- The driven pulley for a robot's forearm roll. It turns the hollow input shaft of a reducer.
- Datum: the shaft's rear end face. The shaft is 42 mm outside with a 29 mm bore, and has six M3 threads on a 35.5 mm circle. It stands 6 mm out of the reducer.
- The belt is round-toothed, 5 mm pitch, 9 mm wide, with 45 teeth. Its middle runs 4.5 mm behind the datum. The motor's pulley has 20 teeth at 46.5 mm centres, and its only rim is at the rear.
- The belt is hung on this pulley from behind, and the motor's pulley then slides into it.
- A tube of 26.4 mm diameter passes through the middle and turns at another speed.
- Up to 2.6 N m, from the motor's 1.6 N m, and 1,875 rpm. Room behind the datum: 20 mm.
- 400 a year, in a dry, closed housing.

A 45-tooth belt at 46.5 mm centres with a 20-tooth driver calls for 32 teeth, about 50 mm across. That leaves room for a hollow pulley with a 29 mm bore, the same as the shaft's.

It is 15 mm long. The front 3 mm are bored to 42 mm and centre it on the shaft, leaving 3 mm to the reducer. The belt runs wholly behind that seat, where the metal under the teeth is thicker. Six M3 screws go in from behind, through 12 mm of metal.

There is one rim, 54 mm across and 2 mm thick, at the front. The motor's pulley has its rim at the rear, so together they hold the belt both ways, yet it can be hung on from behind.

An integral rim blocks the path of a hob, so the teeth are milled from the back. The part is then turned over, set true to them, and bored for the shaft. 6061 aluminium carries 2.6 N m easily and keeps the inertia low.

The model, in FreeCAD:

```python
"""J4 pulley. z = 0 is its rear face and z points forward, to the reducer; the shaft's rear end face, the datum, lies at z = 12."""

import math
import FreeCAD as App
import Part
from FreeCAD import Vector

LEAD_IN = 0.6  # chamfer of seats and pilots
CLEAR = {3: 3.4, 4: 4.5, 5: 5.5, 6: 6.6, 8: 9, 10: 11, 12: 13.5, 14: 15.5}
J4_BORE = 29
J4_INPUT = 42
J4_INPUT_PCD = 35.5
HTD5 = {"pitch": 5, "land": 0.57, "depth": 2.16, "groove": 3.1}
J4_TEETH = (20, 32)
J4_PULLEY_L, J4_PULLEY_SEAT, J4_PULLEY_RIM = 15, 3, (54, 2)  # its rim is in front and the motor pulley's behind, so both slide into the belt


def circle_of(pcd, count, start=0):
    return [(pcd / 2 * math.cos(a), pcd / 2 * math.sin(a)) for a in (math.radians(start + 360 * k / count) for k in range(count))]


def pitch_radius(belt, teeth):
    return belt["pitch"] * teeth / (2 * math.pi)


def toothed(belt, teeth, length):
    """A pulley's toothed body, with a groove on +x."""
    tip = pitch_radius(belt, teeth) - belt["land"]
    r = belt["groove"] / 2
    x = tip - belt["depth"] + r
    a, b, c, d = Vector(x, -r, -1), Vector(x + 3, -r, -1), Vector(x + 3, r, -1), Vector(x, r, -1)
    edges = [
        Part.LineSegment(a, b).toShape(),
        Part.LineSegment(b, c).toShape(),
        Part.LineSegment(c, d).toShape(),
        Part.Arc(d, Vector(x - r, 0, -1), a).toShape(),
    ]
    groove = Part.Face(Part.Wire(edges)).extrude(Vector(0, 0, length + 2))
    grooves = [groove.rotated(Vector(0, 0, 0), Vector(0, 0, 1), 360 * k / teeth) for k in range(teeth)]
    return Part.makeCylinder(tip, length).cut(grooves)


rim_z = J4_PULLEY_L - J4_PULLEY_RIM[1]
pulley = toothed(HTD5, J4_TEETH[1], rim_z)
rim = Part.makeCylinder(J4_PULLEY_RIM[0] / 2, J4_PULLEY_RIM[1], Vector(0, 0, rim_z))
pulley = pulley.fuse(rim).removeSplitter()

# shaft seat; the cone of its lead-in runs on past the front face
seat_z = J4_PULLEY_L - J4_PULLEY_SEAT
seat = Part.makeCylinder(J4_INPUT / 2, J4_PULLEY_SEAT - LEAD_IN, Vector(0, 0, seat_z))
lead_in = Part.makeCone(J4_INPUT / 2, J4_INPUT / 2 + 2 * LEAD_IN, 2 * LEAD_IN, Vector(0, 0, J4_PULLEY_L - LEAD_IN))
pulley = pulley.cut(seat.fuse(lead_in))

# cable bore
pulley = pulley.cut(Part.makeCylinder(J4_BORE / 2, J4_PULLEY_L + 2, Vector(0, 0, -1)))

# screws
screws = [Part.makeCylinder(CLEAR[3] / 2, seat_z + 2, Vector(x, y, -1)) for x, y in circle_of(J4_INPUT_PCD, 6)]
pulley = pulley.cut(screws)

result = pulley.removeSplitter()
Part.show(result)
```
